Modules of a small robot meet face to face, and each circuit board needs an insulating outer skin there. The board's surface is 1.6 mm below the mating plane; six skins close a cube of 101.6 mm. Measured from the face's centre, the skin must hold eight 4.76 mm disc magnets flush (in pairs 12 mm apart, 41.3 mm out; they are 3.2 mm thick and run on into holes in the board, where they are glued), let four 5.6 × 5 mm spring connectors through at 42.2 mm, and clear M2 screw heads of 3.5 × 1.3 mm at 36.9 mm. Some neighbours push 4 mm pegs, 1.4 mm long, into those same screw places, where these hold no screw, to carry twist. A lock of 34.1 mm radius passes through the middle and turns under bars that lie 32.4 to 35.9 mm out. We use 175 a year.

Everything the skin does can be cut from flat sheet, so it is laser-cut from 1.6 mm acetal, which insulates and needs no tooling.

Acetal takes glue poorly. The magnet holes are therefore 4.67 mm, 0.09 mm under the magnet's diameter, to grip by themselves. A laser-cut hole can be 0.1 mm off, which is enough to lose that grip. So cut trial holes before each batch, and correct the beam's offset until a magnet needs a firm push.

The screw places are 4.2 mm wide keyholes, open toward the window. They leave a 4 mm peg 0.1 mm of play on each side and bear on it sideways, which is the direction of twist. The 1.3 mm heads stay 0.3 mm below the surface, so two facing heads are 0.6 mm apart. A 2 mm slot runs on from each keyhole to the connector's opening.

The window's edge is 35.3 mm out at the tips, 1.2 mm clear of the lock. The outer tips are half finger and half recess, so six equal skins close a cube.

The part in CadQuery (millimetres):

```python
"""Face overlay. z = 0 is the mating surface, and z points toward the board."""

import math
import cadquery as cq

PITCH = 101.6
HALF = PITCH / 2
FACE_EDGE, FACE_WINDOW = HALF, 45.8  # |u| + |v| on the outer and inner edge of the bars that the lock turns under
FACE = 3.2
BOARD = 1.6
OVERLAY = FACE - BOARD
GUSSET_EDGE, FLARE = 52.8, (14, 9)  # the outline swells round the magnets, between these values of |v|
OVERLAY_GUSSET_R, WINDOW_FILLET = 35.3, 8
FINGER_PLAY = 0.1
MAGNET_R = 41.3
MAGNET_GAP = 12
MAGNET_PRESS_HOLE = 4.67
CONTACT_R, CONTACT_L, CONTACT_W, CONTACT_PLAY = 42.2, 5.6, 5, 0.2
SCREW_R = 36.9
KEYHOLE = 4.2
KEYWAY = 2
CORNERS = (0, 90, 180, 270)


def turned(points, angle):
    c, s = math.cos(math.radians(angle)), math.sin(math.radians(angle))
    return [(u * c - v * s, u * s + v * c) for u, v in points]


def all_round(points):
    """The points of one corner, at all four."""
    return [p for angle in CORNERS for p in turned(points, angle)]


def octagon(diagonal, flat):
    """A square on its corner, with the corners cut off."""
    return all_round([(flat, flat - diagonal), (flat, diagonal - flat)])


def fingered(tip):
    """A face's outline: each tip is half finger and half recess, so that six equal faces interlock."""
    recess = tip - BOARD - FINGER_PLAY
    flare = [(FACE_EDGE - FLARE[0], FLARE[0]), (GUSSET_EDGE - FLARE[1], FLARE[1])]
    return all_round([*[(u, -v) for u, v in flare], (recess, recess - GUSSET_EDGE), (recess, FINGER_PLAY), (tip, FINGER_PLAY), (tip, GUSSET_EDGE - tip), *reversed(flare)])


MAGNETS = all_round([(MAGNET_R, -MAGNET_GAP / 2), (MAGNET_R, MAGNET_GAP / 2)])

opening = (
    cq.Workplane("XY")
    .polyline(octagon(FACE_WINDOW, OVERLAY_GUSSET_R))
    .close()
    .extrude(OVERLAY)
    .edges("|Z")
    .fillet(WINDOW_FILLET)
)

overlay = (
    cq.Workplane("XY")
    .polyline(fingered(HALF))
    .close()
    .extrude(OVERLAY)
    .cut(opening)
    .pushPoints(MAGNETS)
    .circle(MAGNET_PRESS_HOLE / 2)
    .cutBlind(OVERLAY)
    .polarArray(CONTACT_R, 0, 360, 4)
    .rect(CONTACT_L + 2 * CONTACT_PLAY, CONTACT_W + 2 * CONTACT_PLAY)
    .cutBlind(OVERLAY)
    # keyholes for the screw heads
    .polarArray(SCREW_R, 0, 360, 4)
    .circle(KEYHOLE / 2)
    .cutBlind(OVERLAY)
    .polarArray(SCREW_R - KEYHOLE / 2, 0, 360, 4)
    .rect(KEYHOLE, KEYHOLE)
    .cutBlind(OVERLAY)
    .polarArray(SCREW_R, 0, 360, 4)
    .rect(2 * KEYHOLE, KEYWAY)
    .cutBlind(OVERLAY)
)

result = overlay
```
